This part joins four cranks on an iron block to the top of a vortex mixer's head, and follows their 4 mm circle at up to 3,200 rpm. From the crank pin's axis and the part's underside, a 16 mm ball bearing, which takes no thrust, sits at the centre and 13 mm ones at (0, -34), (-33, 17) and (33, 17), all 0 to 5 mm up; the top plate screws down 20.2 mm up, at 15 mm radius and 30, 150 and 270°, the touch board 17.6 mm up, at 14.5 mm radius and 90, 210 and 330°, and a 2.2 mm flexing lead is tied at 27 mm radius and -60°. The housing starts 11.2 mm up, with a 43 mm opening round the orbit's centre; the front bearing sees 24 N up and down, 110 N if overloaded, in damp air, and 10,000 are needed yearly.

Four linked cranks turn freely only if the centres here match those in the iron. Glass-filled PBT doesn't swell in damp air, so it keeps them. The part is injection moulded, then all four seats are bored in one set-up, 0.06 mm under the bearings' size for a press fit. Each bearing goes in from below against a 1.2 mm lip; the outer lips take any push.

Three arms, 3 mm thick, reach out to the outer bearings. On the front one, 25 mm from the centre, 24 N × 9 mm / 22 mm³ gives 10 MPa. The 110 N overload gives 45 MPa, which needs a test. Ribs deepen the arms toward the middle, where the bending grows.

The six screw bosses stand close in, so that they clear the 43 mm opening by at least 1.1 mm. Cores from below keep their walls near 2 mm. A 4 mm bar holds the lead's tie.

The model, in build123d:

```python
"""Carrier."""

import math
from functools import cache
from build123d import *

DRAFT = 1
BOSS_D, PILOT_D, PILOT_DEPTH = 7, 2.3, 10.5  # for 2.9 tapping screws
BOARD_T = 1.6
CHASSIS_Z = 40
HUB_H = 11
CRANK_GAP = 1
LEAD_IN = 0.4
HUB_Z = CHASSIS_Z + CRANK_GAP
HEAD_BEARING, IDLER_BEARING, BEARING_W = (8, 16), (6, 13), 5  # 688 and 686: bore and outside; their width
SEAT_TIGHT = 0.06
IDLERS = [Vector(0, -34), Vector(-33, 17), Vector(33, 17)]  # from the motor's axis in the chassis, from the crank pin in the carrier
CARRIER_Z = HUB_Z + HUB_H + CRANK_GAP
FLANGE_T, BOSS_R, EYE_WALL, LIP_T, RIB_H = 3, 15, 2.5, 1.2, 7
PLATE_SCREWS, TOUCH_SCREWS = ([Vector(r, 0).rotate(Axis.Z, a + k) for k in (0, 120, 240)] for r, a in ((BOSS_R, 30), (BOSS_R - 0.5, 90)))
LUG_ANGLE, LUG_R = -60, 27  # tie bar for the touch lead
PLATE_Z = 75.8
PLATE_T = 2
PLATE_WELL = 2.6
PLATE_SEAT = PLATE_Z - PLATE_WELL
BUTTON_H = 5.6
TOUCH_Z = PLATE_Z + PLATE_T - BUTTON_H - BOARD_T
UP = (Align.CENTER, Align.CENTER, Align.MIN)
DOWN = (Align.CENTER, Align.CENTER, Align.MAX)


def slope(angle):
    return math.tan(math.radians(angle))


def peg(d, h, draft=DRAFT, mode=Mode.ADD):
    """A drafted round, d across at its tip, which stands h above its root (below it, if h is negative)."""
    root = d / 2 + abs(h) * slope(draft)
    return Cone(root, d / 2, h, align=UP, mode=mode) if h > 0 else Cone(d / 2, root, -h, align=DOWN, mode=mode)


@cache
def make_carrier(stock=0):
    """Support arms that rest on the idlers, round a hub on the crank pin; it carries plate and touch board"""
    seats = [(Vector(), HEAD_BEARING[1]), *((p, IDLER_BEARING[1]) for p in IDLERS)]
    arms = [(Rot(Z=math.degrees(math.atan2(p.Y, p.X))), p.length) for p in IDLERS]
    eye_h = BEARING_W + LIP_T
    with BuildPart() as ribs:
        with BuildSketch(Plane.XY.offset(FLANGE_T)):
            for turn, length in arms:
                with Locations(turn * Pos((BOSS_R + length) / 2 - 2, 0)):
                    Rectangle(length - BOSS_R - 6, 2.2)
        extrude(amount=RIB_H, taper=DRAFT)
        with Locations((0, 0, FLANGE_T)):
            Cone(BOSS_R + 16, BOSS_R + 2, RIB_H, align=UP, mode=Mode.INTERSECT)
    with BuildPart() as carrier:
        with BuildSketch():
            Circle(BOSS_R + 4.2)
            for turn, length in arms:
                with Locations(turn):
                    Polygon((0, -11), (length, -6), (length, 6), (0, 11), align=None)
            with Locations(Rot(Z=LUG_ANGLE)):
                Rectangle(LUG_R + 3, 4, align=(Align.MIN, Align.CENTER))
                with Locations((LUG_R + 3, 0)):
                    RectangleRounded(2.5, 7, 1)
        extrude(amount=FLANGE_T)
        add(ribs.part)
        with BuildSketch(Plane.XY.offset(FLANGE_T)):
            with PolarLocations(BOSS_R - 4, 6, 30):
                Rectangle(4, 2.2)
        extrude(amount=eye_h - FLANGE_T, taper=DRAFT)
        for place, d in seats:
            with Locations(place):
                peg(d + 2 * EYE_WALL, eye_h)
        for places, top in ((PLATE_SCREWS, PLATE_SEAT), (TOUCH_SCREWS, TOUCH_Z)):
            with Locations(*places):
                peg(BOSS_D - 0.3, top - CARRIER_Z, 0.5)
                peg(3.2, top - CARRIER_Z - PILOT_DEPTH + 1, mode=Mode.SUBTRACT)
            with Locations(*[(p.X, p.Y, top - CARRIER_Z) for p in places]):
                peg(PILOT_D - 0.1, -PILOT_DEPTH, 0.5, Mode.SUBTRACT)
        for place, d in seats:  # all bored from below in one set-up, behind a moulded lead-in
            with Locations(place):
                Cylinder((d - SEAT_TIGHT) / 2 - stock, BEARING_W, align=UP, mode=Mode.SUBTRACT)
                Cone(d / 2 + LEAD_IN, d / 2 + LEAD_IN - 1, 1, align=UP, mode=Mode.SUBTRACT)
                Hole(d / 2 - 1)
    return carrier.part


result = make_carrier()
```
